Please draw the motor pinion for the brush roller's gearbox.

It goes on a knurled 2.3 mm motor shaft that ends 13.6 mm from the motor's mounting face, which is our datum. It drives an acetal gear of 48 teeth, module 0.6, 20°, profile shift −0.3, at a centre distance of 21.6 mm. That gear's teeth lie between 10.6 and 13.6 mm from the datum, with some end play. The gearbox cover is at 14 mm, and the case wall stands 11.5 mm from the shaft's axis.

The motor turns at 9,100 rpm. When the roller jams, the current limit lets 0.029 N m through. The gearbox is greased and closed, and should be quiet. One per robot, so 300,000 a year.

A centre distance of 21.6 mm against 48 teeth leaves 24 teeth for the pinion. The wheel is shifted by −0.3, so the pinion takes +0.3 and the distance stays standard.

At a jam the tooth force is 0.029 / 0.0072 = 4 N. On 3 mm of face that is below 10 MPa, so plain PA6 is enough. Nylon also runs quietly on the wheel's acetal, where two acetal gears would squeak and wear.

The teeth are 3.3 mm long and sit from 10.4 to 13.7 mm. They cover the wheel's 3 mm with a little over at each end, and stay 0.3 mm below the cover. The bore is 2.28 mm: the knurled shaft is pressed in, and no key or screw is needed. A small gate on the end face keeps the teeth free of marks.

The model, in CadQuery:

```python
"""Roller pinion. z = 0 is its end toward the motor, 10.4 mm from the motor's mounting face; z points away from the motor."""

import math
import cadquery as cq

MODULE, BACKLASH, SHIFT = 0.6, 0.06, 0.3                                         # the wheel's shift is -0.3
ROLLER_PINION_TEETH = 24
GEAR_FACE = 3


def polar(r, angle):
    return r * math.cos(math.radians(angle)), r * math.sin(math.radians(angle))


def tight(d):
    """The moulded hole that grips steel of this diameter without cracking."""
    return round(d - min(0.01 * d, 0.08), 2)


def gear_outline(teeth, shift):
    """Involute teeth of 20 degrees, the first of them on +x."""
    involute = lambda a: math.tan(a) - a
    pressure = math.radians(20)
    base = MODULE * teeth / 2 * math.cos(pressure)
    root, tip = MODULE * (teeth / 2 - 1.25 + shift), MODULE * (teeth / 2 + 0.9 + shift)
    half = lambda r: math.degrees((math.pi / 2 + 2 * shift * math.tan(pressure) - BACKLASH / MODULE) / teeth + involute(pressure) - involute(math.acos(min(1, base / r))))
    low = max(base, root)
    middle = 0.6 * low + 0.4 * tip
    outline = cq.Workplane("XY").moveTo(*polar(low, -half(low)))
    for k in range(teeth):
        angle, following = 360 * k / teeth, 360 * (k + 1) / teeth
        outline = (
            outline
            .threePointArc(polar(middle, angle - half(middle)), polar(tip, angle - half(tip)))
            .lineTo(*polar(tip, angle + half(tip)))
            .threePointArc(polar(middle, angle + half(middle)), polar(low, angle + half(low)))
        )
        if low > root:
            outline = (
                outline
                .lineTo(*polar(root, angle + half(low)))
                .lineTo(*polar(root, following - half(low)))
            )
        outline = outline.lineTo(*polar(low, following - half(low)))
    return outline.close()


teeth = ROLLER_PINION_TEETH
shaft = 2.3

result = (
    gear_outline(teeth, SHIFT)
    .extrude(GEAR_FACE + 0.3)
    .faces(">Z")
    .workplane(origin=(0, 0, 0))
    .hole(tight(shaft))
)
```
